Five leads run through the hollow shaft of a robot's roll joint. The shaft spins at up to 4,170 rpm while the leads only follow the slow output, so something must keep them apart.

Positions along the axis, from the output's end face, plus toward the forearm:

- Fast shaft: 14 mm bore, from −53 to −3.
- Output: 13.22 mm bore from −2.8 to 0; three M2.5 threads on a 25 mm circle in its end face.
- Leads: 3.2 to 4 mm thick, lying in a ring 10.8 mm across. The output turns them ±170°.
- Their twist must end just beyond the output, where a 2.5 mm cable tie, centred at +6.5, holds them.
- The surrounding forearm leaves a 38 mm bore up to +13.
- Dry and indoors, 200 a year.

Between the 14 mm spinning bore and the 10.8 mm ring of leads there is 1.6 mm a side for two gaps and a wall. I give 0.4 mm to the running gap and 0.8 mm to the wall, which leaves the leads an 11.6 mm bore. A wall that thin, over 50 mm long and held at one end, should be metal. It is turned from 6061 bar.

The tube is 13.2 mm outside. It fits the output's bore with 0.02 mm play, which centres it in the fast shaft, and it turns with the output. It reaches 0.5 mm past the shaft's far end, so no lead can touch the spinning edge. But the leads rub on the tube's own mouth there as they twist, and the corners of a plain 0.2 mm chamfer would wear their jackets. So the mouth's inner edge has a polished 0.5 mm radius. With the 0.2 mm chamfer outside, that takes 0.7 mm of the 0.8 mm wall.

A 33 mm flange, 2.5 mm thick, takes three M2.5 screws. Beyond it the tube runs on to +9, and from +3.5 half of it is milled away. The tie draws the leads against the remaining half, so the twist ends there without another bracket.

CAD program (build123d, mm):

```python
"""J4 sleeve. z = 0 is the reducer's mounting face; the output's end face, from which the brief counts, is at z = 28."""

import math
from typing import NamedTuple
from build123d import *

LEAD_IN = 0.5


class HollowReducer(NamedTuple):
    """A strain wave unit on a sealed hollow input shaft: mounting face at z = 0, output toward +z."""
    name: str
    pilot: tuple
    body: tuple  # diameter, height
    ring: tuple
    flange: tuple  # diameter, z of its two faces
    out_ring: tuple
    spigot: tuple
    sleeve_ring: tuple
    shaft: tuple  # outside, bore, length below the mounting face
    grams: tuple


HOLLOW_11 = HollowReducer("hollow-shaft strain wave reducer unit size 11, 50:1", (30, 6), (45, 10.5), (38, 3, 8), (62, 11, 25), (55, 3, 6), (48, 3), (25, 2.5, 3), (18, 14, 25), (165, 280, 64))
SLEEVE_GAP, SLEEVE_WALL = 0.4, 0.8
J4_TONGUE = 6.5
J4_MOUTH_R = 0.5  # of the far mouth's inner edge, polished
PITCH = {2.5: 0.45, 3: 0.5, 4: 0.7, 5: 0.8, 8: 1.25}
CLEARANCE = {2.5: 2.9, 3: 3.4, 4: 4.5, 5: 5.5, 8: 9}
COUNTERBORE = {2.5: 5, 3: 6, 5: 9.5}
COUNTERSINK = {2.5: 5.7, 3: 6.8}
POINT_ANGLE = 140
WAYS = {"+X": (1, 0, 0), "-X": (-1, 0, 0), "+Y": (0, 1, 0), "-Y": (0, -1, 0), "+Z": (0, 0, 1), "-Z": (0, 0, -1)}


class Holes(NamedTuple):
    """Like holes in the face that looks toward `face` at `level`; points give the two other coordinates."""
    face: str
    level: float
    points: list
    d: float
    depth: float
    kind: str = "drill"  # or tap, ream
    blind: bool = False
    seat: tuple = None  # counterbore: diameter, depth
    sink: float = 0
    point: float = POINT_ANGLE

    @property
    def drilled(self):
        """Depth of the drill's full diameter."""
        return self.depth + self.blind * {"tap": 1.5 * PITCH.get(self.d, 0) + 0.25, "ream": 1, "drill": 0}[self.kind]

    @property
    def drill(self):
        return round(round(self.d, 1) - {"tap": PITCH.get(self.d, 0), "ream": 0.2, "drill": 0}[self.kind], 2)

    def mouths(self, down=0.0):
        k = "XYZ".index(self.face[1])
        return [Vector(*p[:k], self.level, *p[k:]) - Vector(WAYS[self.face]) * down for p in self.points]

    def places(self, down=None):
        """Where the screws' heads bear."""
        down = (self.seat[1] if self.seat else 0) if down is None else down
        return [Location(Plane(p, z_dir=WAYS[self.face])) for p in self.mouths(down)]

    def threads(self):
        return [{"male": False, "d": self.d, "pitch": PITCH[self.d], "from": list(a), "to": list(b)} for a, b in zip(self.mouths(), self.mouths(self.depth))]


def passing(face, level, points, size, depth, seat=0.0, sunk=False):
    return Holes(face, level, points, CLEARANCE[size], depth, seat=(COUNTERBORE[size], seat) if seat else None, sink=COUNTERSINK[size] * sunk if sunk else 0)


def polar(r, angle, centre=(0, 0)):
    return (centre[0] + r * math.cos(math.radians(angle)), centre[1] + r * math.sin(math.radians(angle)))


def ring(pattern, start=0.0, centre=(0, 0)):
    pcd, _, count = pattern
    return [polar(pcd / 2, start + 360 * k / count, centre) for k in range(count)]


def cut_holes(*groups):
    """Drills, taps, reams, counterbores and countersinks the part that is being built."""
    for holes in groups:
        r, core = holes.d / 2, holes.drill / 2
        section = [(0, 0), (r, 0), (r, holes.depth)]
        if holes.seat:
            section[1:2] = [(holes.seat[0] / 2, 0), (holes.seat[0] / 2, holes.seat[1]), (r, holes.seat[1])]
        if holes.sink:
            section[1:2] = [(holes.sink / 2, 0), (r, holes.sink / 2 - r)]
        if holes.blind and holes.kind != "drill":
            section += [(core, holes.depth), (core, holes.drilled)]
        section.append((0, holes.drilled + holes.blind * core / math.tan(math.radians(holes.point / 2))))
        tool = Solid.revolve(Face(Wire.make_polygon([(x, 0, -z) for x, z in section])), 360, Axis.Z)
        with Locations(*holes.places(0)):
            add(tool, mode=Mode.SUBTRACT)


class Turned(NamedTuple):
    """A turned piece: from z = start, its outside and its bore as steps (diameter, z where the step ends)."""
    start: float
    outside: list
    inside: list = ()
    grooves: list = ()  # bottom diameter, from, to
    edge: float = LEAD_IN

    @property
    def end(self):
        return self.outside[-1][1]

    def contour(self, bore=False):
        """(radius, z) along the outside or the bore, with every standing edge chamfered."""
        steps, s = (self.inside, -1) if bore else (self.outside, 1)
        other = self.outside if bore else self.inside
        walls = [abs(steps[k][0] - (other[k][0] if other else 0)) / 2 for k in (0, -1)]
        points, z = [], self.start
        for k, (d, to) in enumerate(steps):
            drops = (walls[0] if k == 0 else s * (d - steps[k - 1][0]) / 2, walls[1] if k == len(steps) - 1 else s * (d - steps[k + 1][0]) / 2)
            a, b = (round(max(0, min(self.edge, drop / 4, (to - z) / 3)), 1) for drop in drops)
            points += [(d / 2 - s * a, z), (d / 2, z + a)][not a:] + [(d / 2, to - b), (d / 2 - s * b, to)][not b:]
            z = to
        return points


def revolved(piece):
    """Adds a turned piece to the part that is being built."""
    bore = piece.contour(bore=True) if piece.inside else [(0, piece.start), (0, piece.end)]
    revolve(Plane.XZ * polygon(piece.contour() + bore[::-1]), Axis.Z)
    for d, z0, z1 in piece.grooves:
        revolve(Plane.XZ * rect(d / 2, d, z0, z1), Axis.Z, mode=Mode.SUBTRACT)


def upright(outline, z0, z1, mode=Mode.ADD, taper=0):
    """Extrudes an outline in x and y from z0 to z1."""
    return extrude(Plane.XY.offset(z0) * outline, amount=abs(z1 - z0), dir=(0, 0, z1 - z0), mode=mode, taper=taper)


def rect(u0, u1, v0, v1, r=0):
    with BuildSketch() as outline:
        with Locations(((u0 + u1) / 2, (v0 + v1) / 2)):
            RectangleRounded(abs(u1 - u0), abs(v1 - v0), r) if r else Rectangle(abs(u1 - u0), abs(v1 - v0))
    return outline.sketch


def polygon(corners, r=0):
    turn = sum(a[0] * b[1] - a[1] * b[0] for a, b in zip(corners, [*corners[1:], corners[0]]))
    with BuildSketch() as outline:
        Polygon(*(corners if turn > 0 else corners[::-1]), align=None)
        if r:
            fillet(outline.vertices(), r)
    return outline.sketch


def turned_piece(section, holes=()):
    with BuildPart() as piece:
        revolved(section)
        cut_holes(*(holes.values() if isinstance(holes, dict) else holes))
    return piece.part


def sleeve(unit, flange, tongue=0.0):
    """A metal tube that lines the fast hollow shaft; it is centred in the output and turns with it. In the reducer's coordinates."""
    top, d = unit.flange[2] + unit.spigot[1], unit.shaft[1] - 2 * SLEEVE_GAP
    outside = [(d, top), (unit.sleeve_ring[0] + 8, top + flange)] + [(d, top + flange + tongue)] * bool(tongue)
    section = Turned(-unit.shaft[2] - 0.5, outside, [(d - 2 * SLEEVE_WALL, top + flange + tongue)])
    return section, [passing("+Z", top + flange, ring(unit.sleeve_ring), unit.sleeve_ring[1], flange)]


J4_SLEEVE = sleeve(HOLLOW_11, 2.5, J4_TONGUE)
J4_TONGUE_Z = J4_SLEEVE[0].end - J4_TONGUE + 1


def j4_tongue_cut():
    """Half of the sleeve's end is milled away, so that a tie draws the leads against the other half."""
    return rect(0, HOLLOW_11.shaft[0], -HOLLOW_11.shaft[0], HOLLOW_11.shaft[0])


def j4_mouth_cut():
    """Rounds the inner edge of the far mouth, where the leads rub as they twist; in x and z."""
    r, z = J4_SLEEVE[0].inside[0][0] / 2, J4_SLEEVE[0].start
    with BuildSketch() as outline:
        add(rect(r - J4_MOUTH_R, r + J4_MOUTH_R, z - J4_MOUTH_R, z + J4_MOUTH_R))
        with Locations((r + J4_MOUTH_R, z + J4_MOUTH_R)):
            Circle(J4_MOUTH_R, mode=Mode.SUBTRACT)
    return outline.sketch


def up(z, turn=0.0):
    return Pos(0, 0, z) * Rot(0, 0, turn)


def down(z, turn=0.0):
    return up(z, turn) * Rot(180, 0, 0)


with BuildPart() as tube_and_tongue:
    add(turned_piece(*J4_SLEEVE))
    upright(j4_tongue_cut(), J4_TONGUE_Z, J4_SLEEVE[0].end, Mode.SUBTRACT)
    revolve(Plane.XZ * j4_mouth_cut(), Axis.Z, mode=Mode.SUBTRACT)

result = tube_and_tongue.part
```
